Closes the rear of a servo motor and carries its rear bearing. Datum: the housing's end face; plus is into the housing.
- Housing: 74.5 mm bore, 5 mm deep; sealed joint.
- Bearing 35 × 11 mm, from +5 to −6 mm, 183 N radial. Its outer ring must slide; a 1.7 mm wave washer behind it pushes with 60 N. A 12 mm shaft passes through.
- Four M4 bolts, 84 mm circle, from 57.5°, up to 3.7 kN each, ending at −8.2 mm, in reliefs 1 mm deep in the encoder cover.
- Encoder cover: seats at −8 mm, 69.5 mm bore, sealed; four M3 screws, 82 mm circle, from 30°.
- Encoder: two M3 screws at −12 mm, 46 mm circle, at 60° and 240°.
- Phase plug, 14 × 5.6 mm, passes 25.6 mm from the axis at 180°; latch out to 30 mm.
- Stator's connection board: starts at +5.6 mm, 45 mm bore; its soldered ends reach +4.6 mm, out to 32.5 mm from the axis, and the phase plug's header reaches −7.2 mm.
- M4 earth screw on bare metal.
- M6 heads, 10 mm across, pass at 45° on a 90 mm circle.
- IP65; 30,000 a year.

Two lips, a bearing hub and a shaped window in one piece point to a die casting, turned where it fits or seals. The rim is 8 mm thick, which gives the M4 bolts about 7.5 mm of thread behind a 5 mm countersink that leads them in. The corners are cut back to let the screw heads pass.

A 74.46 mm lip centres the shield in the housing and a 69.46 mm pilot centres the cover. Each has a 2 mm O-ring groove, 1 mm from its face. The bearing bore is 35.02 mm, so the outer ring slides, and 13.7 mm deep, which takes bearing and washer with 1 mm to spare at the mouth. The hub wall is 3 mm near its tip.

A 4.5 mm web joins hub and rim. Its window is 18 mm wide and narrows outward to 32 mm from the axis, which leaves room for the plug's latch. The earth thread sits 27 mm from the axis, on the turned rear face, where the paint is gone.

The model, in build123d:

```python
"""Rear shield. z = 0 lies on the housing's end."""

import math
from build123d import *

FRAME = 80
HALF = FRAME / 2
FLANGE_T = 8
LEAD_IN = 0.5
STOCK, CAST_R = 0.4, 0.6  # on the turned faces of die castings, and in their inside corners
DRAFT_OUT = 1.5
DRAFT_IN = 3
HOUSING_L = 98
SIDE_HALF, TOP_SHORT, CHANNEL_R = 26.5, 24, 39.5  # the corner channels clear the heads of M6 mounting screws
BOLT_CIRCLE = 84
BOLT_ANGLE = 57.5
BOLT_COUNTERSINK = 5  # leads the bolt into the rear shield
REGISTER_D = 74.5
LIP_L = 4.5
LIP_BORE = 69
PILOT_PLAY = 0.04
RING_GROOVE_W = 2
RING_LAND = 1
JOINT_RING_D = 72
COVER_RING_D = 67
SHIELD_AT = -FLANGE_T - HOUSING_L
REAR_BEARING = (15, 21.4, 35, 11)
REAR_BEARING_AT = -101
WAVE_H = 1.7
WAVE_AT = REAR_BEARING_AT - REAR_BEARING[3] - WAVE_H
HEADER_ANGLE = 180
SHIELD_T = 8
COVER_PILOT_D, COVER_PILOT_L, SHIELD_WEB, SHIELD_BORE, REAR_HUB_R = 69.5, 4, 4.5, 26, 20.5
PLUG_WINDOW = [(22, 9, 1.5), (29, 9, 2), (32, 4, 2)]  # half of it, round the phase plug and its latch
EARTH_R = 27
EARTH_ANGLE = 140
ENCODER_ANGLE = -120
TETHER_CIRCLE = 46
COVER_SCREW_CIRCLE, COVER_SCREW_ANGLE = 82, 30


def slope(length, degrees):
    return length * math.tan(math.radians(degrees))


def turned(point, degrees):
    """A corner (x, y, ...) turned about the origin."""
    c, s = math.cos(math.radians(degrees)), math.sin(math.radians(degrees))
    return (point[0] * c - point[1] * s, point[0] * s + point[1] * c, *point[2:])


def on_circle(diameter, count, first=0):
    return [turned((diameter / 2, 0), first + 360 * k / count) for k in range(count)]


def both_sides(upper):
    return upper + [(c[0], -c[1], *c[2:]) for c in reversed(upper)]


def outline(corners, plane=Plane.XY):
    """A closed sketch through corners (x, y) or (x, y, radius)."""
    with BuildSketch(plane) as sketch:
        with BuildLine():
            Polyline(*[c[:2] for c in corners], close=True)
        make_face()
        for x, y, radius in (c for c in corners if len(c) == 3):
            fillet(sketch.vertices().sort_by_distance((x, y, 0))[0], radius)
    return sketch.sketch


def half_section(corners):
    """Corners (radius, z) of a piece that is revolved about z."""
    return outline(corners, Plane.XZ)


def to_radius(contour, radius):
    """A turned contour closed to the axis or to a radius outside the piece."""
    return half_section([(radius, contour[0][1]), *contour, (radius, contour[-1][1])])


def body_corners(inset=0, inside=0.8):
    """The square with a channel at each corner that housing, shield and cover share."""
    half, side, short = HALF - inset, SIDE_HALF - inset, TOP_SHORT - inset
    floor = (CHANNEL_R - inset) * math.sqrt(2)
    upper = [(half, side, 0.8), (floor - side, side, inside), (side, floor - side, inside), (side, half, 0.8),
             (-short, half, 0.8), (-short, floor - short, inside), (side - floor, side, inside), (-half, side, 0.8)]
    return upper + [turned(c, 180) for c in upper]


def pilot_contour(diameter, length, ring_d, face, way):
    """A lip that centres the next piece, from its tip to the face at its root, and its O-ring groove."""
    r = (diameter - PILOT_PLAY) / 2
    near, far = face + way * RING_LAND, face + way * (RING_LAND + RING_GROOVE_W)
    tip = face + way * length
    return [(r - LEAD_IN, tip), (r, tip - way * LEAD_IN), (r, far), (ring_d / 2, far), (ring_d / 2, near), (r, near), (r, face)]


def cast_boss(radius, tip, root):
    """The half section of a round boss as cast: drafted, and rounded into the face that it stands on."""
    wide, under = radius + slope(abs(tip - root), DRAFT_IN), root - math.copysign(STOCK, tip - root)
    return to_radius([(radius, tip), (wide, root, CAST_R), (wide + CAST_R + 0.1, root), (wide + CAST_R + 0.1, under)], 0)


TETHER_SCREWS = on_circle(TETHER_CIRCLE, 2, ENCODER_ANGLE)
SHIELD_BACK = -SHIELD_T - COVER_PILOT_L
SHIELD_FLOOR = SHIELD_BACK + SHIELD_WEB
REAR_HUB_TOP = REAR_BEARING_AT - SHIELD_AT + 1
SHIELD_LIP = pilot_contour(REGISTER_D, LIP_L, JOINT_RING_D, 0, 1)
SHIELD_PILOT = pilot_contour(COVER_PILOT_D, COVER_PILOT_L, COVER_RING_D, -SHIELD_T, -1)
SHIELD_BEARING_BORE = [(REAR_BEARING[2] / 2 + LEAD_IN, REAR_HUB_TOP), (REAR_BEARING[2] / 2 + 0.01, REAR_HUB_TOP - 1),
                       (REAR_BEARING[2] / 2 + 0.01, WAVE_AT - SHIELD_AT)]  # H7: the outer ring slides


def shield_casting():
    back, lip, pilot, seat = SHIELD_BACK - STOCK, REGISTER_D / 2 + STOCK, COVER_PILOT_D / 2 + STOCK, REAR_BEARING[2] / 2 - STOCK
    hub_at_lip, seat_floor = REAR_HUB_R + slope(REAR_HUB_TOP - LIP_L, DRAFT_IN), WAVE_AT - SHIELD_AT + STOCK
    with BuildPart() as casting:
        with BuildSketch(Plane.XY.offset(STOCK)):
            add(outline(body_corners()))
        extrude(amount=-SHIELD_T - 2 * STOCK, taper=DRAFT_OUT)
        # lip for the housing, pilot for the cover, bearing hub and the room round it
        revolve(cast_boss(lip, LIP_L, STOCK), Axis.Z)
        revolve(cast_boss(pilot, back, -SHIELD_T - STOCK), Axis.Z)
        revolve(to_radius([(REAR_HUB_R, REAR_HUB_TOP), (hub_at_lip, LIP_L)], 0), Axis.Z)
        revolve(half_section([(hub_at_lip, LIP_L), (hub_at_lip + slope(LIP_L - SHIELD_FLOOR, DRAFT_IN), SHIELD_FLOOR, 1), (LIP_BORE / 2 - 2, SHIELD_FLOOR, 1),
                              (LIP_BORE / 2 - LEAD_IN, SHIELD_FLOOR + 2.5, 1.5), (LIP_BORE / 2, LIP_L)]), Axis.Z, mode=Mode.SUBTRACT)
        revolve(to_radius([(seat + 0.15, REAR_HUB_TOP), (seat - STOCK, seat_floor, CAST_R), (SHIELD_BORE / 2 + 0.3, seat_floor), (SHIELD_BORE / 2, back)], 0),
                Axis.Z, mode=Mode.SUBTRACT)
        # window for the phase plug
        with BuildSketch(Plane.XY.offset(SHIELD_FLOOR + LEAD_IN)):
            add(outline([turned(c, HEADER_ANGLE) for c in both_sides(PLUG_WINDOW)[::-1]]))
        extrude(amount=-SHIELD_WEB - 1, taper=DRAFT_IN, mode=Mode.SUBTRACT)
    return casting.part


with BuildPart() as shield:
    add(shield_casting())
    split(bisect_by=Plane.XY.offset(SHIELD_BACK))
    revolve(to_radius(SHIELD_LIP, FRAME), Axis.Z, mode=Mode.SUBTRACT)
    revolve(to_radius(SHIELD_PILOT, FRAME), Axis.Z, mode=Mode.SUBTRACT)
    revolve(to_radius(SHIELD_BEARING_BORE, 0), Axis.Z, mode=Mode.SUBTRACT)
    with PolarLocations(BOLT_CIRCLE / 2, 4, BOLT_ANGLE):
        CounterSinkHole(4 / 2, BOLT_COUNTERSINK / 2, SHIELD_T, 90)
    with Locations(turned((EARTH_R, 0), EARTH_ANGLE)):
        Hole(4 / 2)
    with Locations(*on_circle(COVER_SCREW_CIRCLE, 4, COVER_SCREW_ANGLE), *TETHER_SCREWS):
        Hole(3 / 2)

result = shield.part
```
